- Closes the battery opening under a delivery robot, and carries the battery, so that both go in and out as one from below.
- Datum: the opening's centre, on the chassis pan's underside. X is across, y along the robot.
- Opening: 142 × 178, corners R8, in 3 mm steel.
- Battery: 3.3 kg, 140 × 176, its foot level with the pan's underside. It has four M4 threads, 7 deep, at x ±50, y ±68.
- Above the battery lies a foam pad, 80 × 116, which the closing hatch squeezes from 10 to 7.
- Screw heads and nuts under the pan leave 173 × 200 free.
- On the pan's top face, posts stand from x = ±81 outward, between y = −116 and −80.
- The pan is 36 above the floor; the robot crosses 20 mm sills.
- Staff handle it by hand.
- 2,000 a year.

A flat plate is enough, and it keeps the most room above a sill. I laser-cut it from 3 mm S235; its underside is then 33 above the floor. It is tumbled before powder coating, since hands meet its edges at every battery change.

At 172 × 192 it overlaps the opening by 15 at the sides and 7 at the ends. Four 4.5 holes take the battery's screws, and four more at x ±79 hold the plate to the pan. Those stand at y = −52 and 78: at −78 a nut on the pan would run into the post.

The foam pad presses the battery down on the plate: a firm foam, at 50 kPa, gives 80 × 116 × 0.05 = 464 N. With three times the battery's weight, 97 N, that makes 561 N, and each side bends over the 29 mm between battery screw and pan screw: 280.5 × 29 / (192 × 3² / 6) = 28 MPa, where S235 yields at 235. The thickness is there for knocks and scrapes.

The part in CadQuery (millimetres):

```python
"""Battery hatch. The battery is screwed to it, and they go in and out as one.

z = 0 is the hatch's own underside; the pan's underside, the brief's datum, lies at z = 3.
"""

import cadquery as cq

SIDES = (-1, 1)
plate = 3
battery_screw = (50, 68)
hatch_size, hatch_screw = (172, 192), (79, (-52, 78))
CLEAR = {3: 3.4, 4: 4.5, 6: 6.6}

hatch_screws = [(s * hatch_screw[0], y) for s in SIDES for y in hatch_screw[1]]
battery_screws = [(s * battery_screw[0], e * battery_screw[1]) for s in SIDES for e in SIDES]

hatch = (
    cq.Workplane("XY")
    .box(*hatch_size, plate, centered=(True, True, False))
    .edges("|Z")
    .fillet(8)
    .faces(">Z")
    .workplane(origin=(0, 0, plate))
    .pushPoints(hatch_screws + battery_screws)
    .hole(CLEAR[4])
)

result = hatch
```
